Design the wheel body for the swivelling front wheels of an outdoor rollator.

- Tyre: solid rubber, 194 mm outside and 168 mm inside, stretched on and bonded. Its foot is 19 mm wide, and it must not creep off sideways.
- Bearings: two sealed ball bearings, 22 mm outside and 7 mm wide, pressed in from both sides. A 9 mm spacer stands between their inner rings, and only this spacer may set their distance.
- Fork: the cheeks are 41 mm apart inside.
- Load: 450 N at standstill with somebody seated; 230 N down and 180 N rearward when it meets a 20 mm sill.
- The walker is lifted into cars, so weight counts.
- Quantity: 6,000 a year.

A light wheel at 6,000 a year points to one moulding, in nylon with 30% glass for stiffness. Solid spokes would be heavy and would sink as they cool, so the three 40 mm spokes are hollow. They are open to one side, with side walls of about 2.4 mm and a rib along the middle. A core fills them from the open side, and the other side stays closed.

The hub is 23 mm wide: two bearings of 7 and the spacer of 9. That leaves 9 mm to each fork cheek. On the closed side a ridge along each spoke stands 0.4 mm proud of the hub, so the whole body is 23.4 mm wide; the gap has room for it.

The rim's bed is 168 mm across, between two flanges 2.5 mm high. The tyre is stretched over one and then lies trapped between both. Two half slides in the mould form this bed.

The bearing seats are 21.84 mm, for a press fit in plastic. One seat is 0.5 mm deeper than the other, which puts the two floors 8.5 mm apart. The 9 mm spacer therefore sets the bearings, and they are not loaded against each other.

The part in FreeCAD (millimetres):

```python
"""Front wheel. Three hollow spokes, open toward -Z. The tyre is stretched over one flange, and lies between the two."""

import math
import FreeCAD as App
import Part
from FreeCAD import Vector

sides = (-1, 1)
draft = 1
front_rim_d = 168
spoke_wide = 40
window_r = 73
rim_flange = 2.5
spacer_long = 9
wheel_seat_r = 10.92
seat_relief = 0.5  # one seat of each wheel is deeper, so that the spacer alone sets its bearings apart


def sin(angle):
    return math.sin(math.radians(angle))


def cos(angle):
    return math.cos(math.radians(angle))


def tan(angle):
    return math.tan(math.radians(angle))


def polar(r, angle, about=(0, 0)):
    return about[0] + r * cos(angle), about[1] + r * sin(angle)


wheel_hub_wide = 14 + spacer_long


def corner(before, point, after):
    """Start, middle and end of a corner (x, y, radius) of a polyline."""
    p, r = Vector(point[0], point[1], 0), point[2] if len(point) > 2 else 0
    if not r:
        return p, p, p
    a = (Vector(before[0], before[1], 0) - p).normalize()
    b = (Vector(after[0], after[1], 0) - p).normalize()
    half = math.degrees(a.getAngle(b)) / 2
    return p + a * (r / tan(half)), p + (a + b).normalize() * (r / sin(half) - r), p + b * (r / tan(half))


def outline(*points):
    """A closed wire through corners (x, y) or (x, y, radius)."""
    corners = [corner(points[i - 1], p, points[(i + 1) % len(points)]) for i, p in enumerate(points)]
    edges = []
    for (start, middle, end), following in zip(corners, corners[1:] + corners[:1]):
        if (end - start).Length > 1e-6:
            edges.append(Part.Arc(start, middle, end).toShape())
        if (following[0] - end).Length > 1e-6:
            edges.append(Part.LineSegment(end, following[0]).toShape())
    return Part.Wire(edges)


def oblong(long, wide, x=0, y=0):
    return outline(*[(x + i * long / 2, y + j * wide / 2) for i, j in ((-1, -1), (1, -1), (1, 1), (-1, 1))])


def loft(wire0, z0, wire1, z1):
    """A solid with straight walls from one outline at z0 to another at z1."""
    return Part.makeLoft([wire0.translated(Vector(0, 0, z0)), wire1.translated(Vector(0, 0, z1))], True, True)


def turned(shape, angle):
    return shape.rotated(Vector(0, 0, 0), Vector(0, 0, 1), angle)


def spin(*profile):
    """Revolves corners (r, z) or (r, z, radius) about Z."""
    face = Part.Face(outline(*profile)).rotated(Vector(0, 0, 0), Vector(1, 0, 0), 90)
    return face.revolve(Vector(0, 0, 0), Vector(0, 0, 1), 360)


def peg(d0, d1, z0, z1):
    """A round boss or hole, d0 across at z0 and d1 at z1."""
    return Part.makeCone(d0 / 2, d1 / 2, z1 - z0, Vector(0, 0, z0))


def wheel_window(grown):
    half = spoke_wide / 2 - grown
    apex = half / sin(60)
    return outline((apex, 0, 14 + grown), polar(110, -60, (apex, 0)), (130, 0), polar(110, 60, (apex, 0)))


def window_block(grown, z0, z1):
    """A window from z0 down to z1, narrowing on the way by the draft."""
    return loft(wheel_window(grown), z0, wheel_window(grown - (z0 - z1) * tan(draft)), z1)


def wheel_hollow():
    """The inside of the spokes and the rim, with a rib along each spoke."""
    r, z = front_rim_d / 2, wheel_hub_wide / 2
    hollow = spin((14, -z), (r - 2.6, -z), (r - 3.1, z - 2.6), (r - 6.2, z - 2.6), (r - 6.6, z - 5.6), (14.4, z - 2.8))
    wall = window_block(2.4, z, -z).common(peg(2 * window_r + 4, 2 * window_r + 4.8, -z, z))
    narrowing = 2 * wheel_hub_wide * tan(draft)
    rib = loft(oblong(90, 2.2, x=50), z, oblong(90 - narrowing, 2.2 - narrowing, x=50), -z)
    for k in range(3):
        hollow = hollow.cut(turned(wall, 120 * k + 60))
        hollow = hollow.cut(turned(rib, 120 * k))
    return hollow


r, z = front_rim_d / 2, wheel_hub_wide / 2
wheel = spin((0, -z), (r + rim_flange, -z), (r + rim_flange, 2 - z), (r, 2.1 - z), (r, z - 2.1), (r + rim_flange, z - 2), (r + rim_flange, z), (r - 7.4, z),
             (r - 8, z - 0.6), (r - 8.5, z - 3), (40, z - 1.5, 200), (15, z), (0, z))

ridge_profile = Part.makePolygon([Vector(16, -3, 8), Vector(16, 3, 8), Vector(16, 0, z + 0.4), Vector(16, -3, 8)])
ridge = Part.Face(ridge_profile).extrude(Vector(window_r - 16, 0, 0))
wheel = wheel.multiFuse([turned(ridge, 120 * k) for k in range(3)]).removeSplitter()

wheel = wheel.cut(wheel_hollow())

window = window_block(0, z + 1, -z).common(peg(2 * window_r - 0.8, 2 * window_r, -z, z + 1))
for k in range(3):
    wheel = wheel.cut(turned(window, 120 * k + 60))

wheel = wheel.cut(peg(19, 18.6, -z, z))
for hand, floor in zip(sides, (z - 7, z - 7 - seat_relief)):
    wheel = wheel.cut(spin((0, hand * z), (11.4, hand * z), (wheel_seat_r, hand * (z - 0.4)), (wheel_seat_r, hand * floor), (0, hand * floor)))

result = wheel
Part.show(result)
```
